Job: close the top of a robot vacuum's dust bin, and carry the handle by which the owner lifts it out. Datum: the bin's rim and its front face.

The bin is 76 mm long and 132 wide, with corner radii of 13 in front and 6 behind, and walls of 2. In each side, centred 38 behind the front, is a pocket 18 wide and 1.7 deep at the rim, which leans in by 1° with the wall. It ends in a ledge 14 below the rim, undercut by 1 mm, for holding the cover. The undercut is 17.2 wide and runs on down to the bin's underside.

The handle is a U, 109.6 wide outside and 5.9 high, with 2.2 mm bores for 2 mm steel pins. It pivots 38 behind the front and must fold flat both ways. The closed lid is 9.9 above the rim.

Lifting takes about 5 N. Owners open the cover weekly, without tools, and want to see the dust. 50,000 a year.

Weekly opening without tools calls for clips, and the bin's pockets give them room without adding width. Each is 16 mm wide and 1.5 thick, and hooks 0.8 mm under its ledge. From root to hook it is 14.2 long, and it has to bend by 1.04 to pass the pocket's shallow upper end. That strains it by 1.5 × 1.5 × 1.04 / 14.2² = 1.2%, which ABS stands repeatedly if the root is rounded. A sharp inner corner between clip and plate would concentrate the strain and crack with weekly use, so each root has an inside radius of 0.5 mm. The clip stands only 0.2 mm off the pocket's wall, so the bin's designer is asked for a 0.5 mm bevel along the pocket's edge at the rim, to clear the radius. The tips run on below the hooks, so that a fingernail can lift them.

The plate is 2 mm thick and follows the bin's outline. Two ribs, 2.8 deep, drop inside the front and rear walls and locate it.

Two ears hold the handle's pins 3 mm above the plate, just enough for the handle to lie flat either way. They end 8 mm above the rim, under the lid. The pins are pressed into 1.97 mm holes.

Clear ABS shows the dust. Slides in the mould form the hooks and the pin holes.

The model, in FreeCAD:

```python
"""Bin cover, placed as in the robot: the bin's rim is at z = 61 and its front face at x = -26, with the rear toward +x."""

import math
import FreeCAD as App
import Part
from FreeCAD import Vector

WALL = 2
DRAFT = 0.6
SIDES = (-1, 1)  # left, right
PIN_TIGHT = 1.97
BIN_X = (-26, 50)
BIN_HALF = 66
BIN_TOP = 61
BIN_DRAFT = 1
BIN_CORNERS = (13, 6)  # front and rear
CLIP_W, CLIP_T, CATCH_Z, BARB = 16, 1.5, 47, 0.8
HANDLE_X = 12
HANDLE_Z = 66
HANDLE_Y = 54.8


def slope(height, draft=DRAFT):
    return abs(height) * math.tan(math.radians(draft))


def rounded(x0, x1, y0, y1, z, front, rear):
    """A rectangular wire at height z, with its corner radii at x0 (front) and x1 (rear)."""
    up = Vector(0, 0, 1)
    arcs = [
        Part.makeCircle(rear, Vector(x1 - rear, y1 - rear, z), up, 0, 90),
        Part.makeCircle(front, Vector(x0 + front, y1 - front, z), up, 90, 180),
        Part.makeCircle(front, Vector(x0 + front, y0 + front, z), up, 180, 270),
        Part.makeCircle(rear, Vector(x1 - rear, y0 + rear, z), up, 270, 360),
    ]
    edges = []
    for arc, following in zip(arcs, arcs[1:] + arcs[:1]):
        start = arc.valueAt(arc.LastParameter)
        end = following.valueAt(following.FirstParameter)
        edges += [arc, Part.makeLine(start, end)]
    return Part.Wire(edges)


def block(x0, x1, y0, y1, z0, z1, r):
    """A pad that has these sizes at z1 and widens toward z0."""
    grow = slope(z1 - z0)
    root = rounded(x0 - grow, x1 + grow, y0 - grow, y1 + grow, z0, r + grow, r + grow)
    end = rounded(x0, x1, y0, y1, z1, r, r)
    return Part.makeLoft([root, end], True, True)


CLIP_Y = BIN_HALF - CLIP_T  # inner face of the cover's clips, at their root
LEDGE_Y = CLIP_Y - 0.2 - slope(BIN_TOP - CATCH_Z, BIN_DRAFT)

top, catch, tip = BIN_TOP + WALL, CATCH_Z - 0.2, CATCH_Z - 5

# a nail under the clip's tip lifts it off
section = [(CLIP_Y, BIN_TOP), (LEDGE_Y + 0.2, catch), (LEDGE_Y - BARB, catch), (LEDGE_Y - BARB, catch - 0.4), (CLIP_Y, catch - 2.6), (CLIP_Y + 0.1, tip),
           (BIN_HALF - 0.3, tip), (BIN_HALF, BIN_TOP), (CLIP_Y - 1, BIN_TOP + 1), (CLIP_Y - 1, BIN_TOP)]  # its root is sunk in the plate
points = [Vector(-CLIP_W, y, z) for y, z in section]
clip = Part.Face(Part.makePolygon(points + points[:1])).extrude(Vector(2 * CLIP_W, 0, 0))
root = [e for e in clip.Edges if e.CenterOfMass.distanceToPoint(Vector(0, CLIP_Y, BIN_TOP)) < 0.01]
clip = clip.makeFillet(0.5, root)  # keeps the root from cracking; a bevel on the bin's pocket clears it

half = CLIP_W / 2 - 0.2
wide = half + slope(top - tip)
points = [Vector(x, CLIP_Y - 5, z) for x, z in ((-half, tip), (half, tip), (wide, top), (-wide, top))]
clip = clip.common(Part.Face(Part.makePolygon(points + points[:1])).extrude(Vector(0, 10, 0)))

plate = Part.Face(rounded(BIN_X[0], BIN_X[1], -BIN_HALF, BIN_HALF, BIN_TOP, *BIN_CORNERS))
cover = plate.extrude(Vector(0, 0, WALL))

parts = []
for x in (BIN_X[0] + WALL + 0.2, BIN_X[1] - WALL - 1.6):
    parts.append(Part.makeBox(1.4, 2 * (BIN_HALF - BIN_CORNERS[0]), 2.8, Vector(x, BIN_CORNERS[0] - BIN_HALF, BIN_TOP - 2.8)))
for turn in (0, 180):
    parts.append(clip.rotated(Vector(0, 0, 0), Vector(0, 0, 1), turn).translated(Vector(HANDLE_X, 0, 0)))
pad = block(HANDLE_X - 3, HANDLE_X + 3, HANDLE_Y + 0.3, HANDLE_Y + 3.1, top, HANDLE_Z + 3, 0.5)
parts += [pad, pad.mirror(Vector(0, 0, 0), Vector(0, 1, 0))]
cover = cover.multiFuse(parts).removeSplitter()

for side in SIDES:
    cover = cover.cut(Part.makeCylinder(PIN_TIGHT / 2, 4, Vector(HANDLE_X, side * HANDLE_Y, HANDLE_Z), Vector(0, side, 0)))

result = cover
Part.show(result)
```
